On the back of a felling head's frame plate a steel post, 140 mm high and 90 mm long, carries one cheek of the tilt cylinder's clevis, and this part props the post from below. The cheek's 76 kN acts up or down, 100 mm out from the plate. A slewing ring of 345 mm radius sits on the same plate, its axis 410 mm below the post's underside and 297 mm inboard of the part's inner face, and a swinging adapter passes 90 mm from the plate, so both must stay clear. One per head, 150 a year.

The force bends the post's root by 76 × 0.1 = 7.6 kNm. On its own the post grips only 140 mm of the frame plate's height. A rib 180 mm long under it makes the base 320 mm, so the pull at the base's ends falls from about 54 kN to 24 kN.

It is a 25 mm S355 plate standing on edge, cut to a taper. At the top it reaches 82 mm out, nearly to the end of the post, and stops 8 mm short of the adapter's plane. It keeps that depth for 40 mm, then slopes to a 25 mm foot, since the bending fades toward the lower end. An 8 mm fillet runs all round the post's root, and a square top corner at the frame plate would land on it and hold the rib 8 mm off its seat. So that corner is cut off, 15 mm each way. The cut clears the fillet by 5 mm and leaves 67 mm of the rib's top edge against the post.

The foot ends 230 mm above the ring's axis. Its inner corner is then √(297² + 230²) = 376 mm from that axis, 31 mm outside the ring.

CAD program (build123d, mm):

```python
"""Ear rib. Carries the cheek's bending from its post down the frame plate, and ends just outside the slewing ring.

x runs to the rear from the saw's axis and y runs up from the head's soles: the frame plate's back is at x = 395,
the post's underside at y = 2142 and the ring's axis at y = 1732. The rib's inner face is at z = 0.
"""

import math
from build123d import *

cheek_t = 25
rear_x = 365
rear_t = 30
ring_x = rear_x + rear_t
ring_gap = 90
face_plate_x = ring_x + ring_gap
post_size = (140, 70)
ear_post_at = (-332, 2212)
ear_rib_length, ear_rib_foot = 180, 25
ear_rib_cut = 15  # each way, to clear the 8 mm fillet round the post's root


def outline(corners):
    """A face through corners: (x, y) is sharp, (x, y, r) is rounded, and (x, y, r, "around") wraps a circle, in anticlockwise lists."""
    points = [Vector(*c[:2]) for c in corners]
    wraps = [c[2] if len(c) == 4 else 0 for c in corners]
    count, ways = len(corners), []
    for k in range(count):
        step = points[(k + 1) % count] - points[k]
        angle = math.atan2(step.Y, step.X) + math.asin((wraps[k] - wraps[(k + 1) % count]) / step.length)
        ways.append(Vector(math.cos(angle), math.sin(angle)))
    ends = []
    for k, corner in enumerate(corners):
        come, go = ways[k - 1], ways[k]
        if wraps[k]:
            ends.append([points[k] + Vector(way.Y, -way.X) * wraps[k] for way in (come, go)])
        else:
            back = corner[2] * math.tan(math.radians(come.get_angle(go)) / 2) if len(corner) == 3 else 0
            ends.append([points[k] - come * back, points[k] + go * back])
    edges = []
    for k, (start, end) in enumerate(ends):
        if (end - start).length > 1e-6:
            edges.append(Edge.make_tangent_arc(start, ways[k - 1], end))
        edges.append(Edge.make_line(end, ends[(k + 1) % count][0]))
    face = Face(Wire(edges))
    return face if face.normal_at().Z > 0 else -face


top, rear = ear_post_at[1] - post_size[0] / 2, face_plate_x - 8
with BuildPart() as piece:
    extrude(outline([(ring_x + ear_rib_cut, top), (ring_x, top - ear_rib_cut), (ring_x, top - ear_rib_length), (ring_x + ear_rib_foot, top - ear_rib_length), (rear, top - 40), (rear, top)]), cheek_t)

result = piece.part
```
